- Gears a ten-turn position sensor down from a colour changer's spindle, which makes 23.5 turns from first colour to last. Some turns must stay in reserve at each end.
- Datum: underside of the shelf that carries the sensor, z downward, on the sensor's axis.
- Sensor shaft: 6 mm, ending at z = 19, with a flat 2.5 mm from the axis from z = 7. The sensor's threaded neck ends at z = 6.
- Spindle pinion: brass, 15 teeth, module 1, 20°, profile shift +0.3, axis 31 mm away, teeth from z = 10.5 to 17.5.
- Two sheet lips hang from the shelf: one 25 mm from the sensor's axis, down to z = 12.5, and one 23.5 mm from it, down to z = 11.
- Load: sensor friction only.
- Warm, dry case. 50 a year.

At module 1, centres of 31 mm leave 2 × 31 - 15 = 47 teeth. The sensor then makes 23.5 × 15/47 = 7.5 of its ten turns, with 1.25 to spare at each end.

The pinion is shifted by +0.3 to avoid undercut. This gear takes -0.3, so the centres stay at 31 mm. Its tip radius becomes 24.2 mm, which passes the longer lip by 0.8 mm; the teeth start at z = 12, 1 mm below the shorter one.

With only a sensor to turn, 5 mm of aluminium tooth is plenty, and it lies within the pinion's 7 mm. A 16 mm hub brings the length to 10.5 mm. That fills the shaft from 0.5 mm below the sensor's neck to 2 mm short of its end, and places an M3 set screw on the flat.

The blank is turned, the teeth are hobbed and the hub is drilled and tapped. The hub is far smaller than the root circle, so the hob clears it.

CAD program (build123d, mm):

```python
"""Pot gear. Its z = 0 is the teeth's lower face, 17 mm below the shelf's underside; z points up, toward the shelf."""

from math import acos, cos, degrees, pi, radians, sin, tan
from build123d import *

LEAD = -0.5  # lead-in chamfer; in an outline a negative corner is a chamfer, a positive one a radius
MODULE = 1
BACKLASH = 0.1
GEAR_W = 5
POT_GEAR_TEETH = 47
POT_SHIFT = 0.3
SMALL_SHAFT = 6


def polar(r, angle):
    return r * cos(radians(angle)), r * sin(radians(angle))


def eased(points, closed=True):
    """Each corner as (start, middle of its arc or None, end)."""
    out = []
    for k, corner in enumerate(points):
        here, size = Vector(corner[:2]), corner[2] if len(corner) > 2 else 0
        if not size or not closed and k in (0, len(points) - 1):
            out.append((here, None, here))
            continue
        back, on = ((Vector(points[j % len(points)][:2]) - here).normalized() for j in (k - 1, k + 1))
        half = acos(back.dot(on)) / 2
        run = size / tan(half) if size > 0 else -size
        middle = here + (back + on).normalized() * (size / sin(half) - size) if size > 0 else None
        out.append((here + back * run, middle, here + on * run))
    return out


def outline(points):
    """A face through corners (x, y) or (x, y, radius)."""
    corners, edges = eased(points), []
    for (a, middle, b), (following, _, _) in zip(corners, corners[1:] + corners[:1]):
        if a != b:
            edges.append(Edge.make_three_point_arc(a, middle, b) if middle is not None else Edge.make_line(a, b))
        if b != following:
            edges.append(Edge.make_line(b, following))
    face = Face(Wire(edges))
    return face if face.normal_at().Z > 0 else -face


def place(point, z=(0, 0, 1), x=None):
    return Location(Plane(origin=point, x_dir=x, z_dir=z) if x else Plane(origin=point, z_dir=z))


def set_screw_hole(d, z, reach):
    """Tapped from +x into the bore."""
    with Locations(place((reach / 2, 0, z), (1, 0, 0))):
        Cylinder(d / 2, reach, mode=Mode.SUBTRACT)


def turn(profile):
    revolve(Plane.XZ * outline(profile), Axis.Z)


def tip_r(teeth, shift=0):
    return MODULE * (teeth / 2 + 1 + shift)


def cut_gear_teeth(teeth, width, shift):
    """Involute teeth of 20 degrees from z = 0, one of them on +x."""
    pitch, pressure = MODULE * teeth / 2, radians(20)
    base, root, tip = pitch * cos(pressure), pitch - (1.25 - shift) * MODULE, tip_r(teeth, shift) + 0.1
    start = max(base, root + 0.2)

    def flank(r, side):
        roll = acos(min(base / r, 1))
        half = (MODULE * (pi / 2 + 2 * shift * tan(pressure)) - BACKLASH) / (2 * pitch) + tan(pressure) - pressure - tan(roll) + roll
        return Vector(polar(r, side * (180 / teeth - degrees(half))))

    edges = [Edge.make_three_point_arc(flank(tip, -1), (tip, 0), flank(tip, 1))]
    feet = [Vector(root, side * 0.3 * MODULE) for side in (-1, 1)]
    for side, foot in zip((-1, 1), feet):
        edges += [Edge.make_three_point_arc(*(flank(r, side) for r in (start, pitch, tip))), Edge.make_line(foot, flank(start, side))]
    gap = Face(Wire(edges + [Edge.make_line(*feet)]))
    with PolarLocations(0, teeth, 180 / teeth):
        add(Solid.extrude(gap, (0, 0, width)), mode=Mode.SUBTRACT)


def gear_blank(teeth, bore, width, hub, length, shift=0):
    return [(bore / 2, 0, LEAD), (tip_r(teeth, shift), 0), (tip_r(teeth, shift), width), (hub / 2, width), (hub / 2, length, LEAD), (bore / 2, length, LEAD)]


COLOUR_GEAR_HUB = 16
COLOUR_GEAR_L = 10.5
COLOUR_GEAR_SCREW = 7.8
POT_GEAR = gear_blank(POT_GEAR_TEETH, SMALL_SHAFT, GEAR_W, COLOUR_GEAR_HUB, COLOUR_GEAR_L, -POT_SHIFT)
blank = POT_GEAR
teeth = POT_GEAR_TEETH
width = GEAR_W
screw = 3
screw_z = COLOUR_GEAR_SCREW
hub = COLOUR_GEAR_HUB
shift = -POT_SHIFT

with BuildPart() as part:
    turn(blank)
    cut_gear_teeth(teeth, width, shift)
    set_screw_hole(screw, screw_z, hub / 2)

result = part.part
```
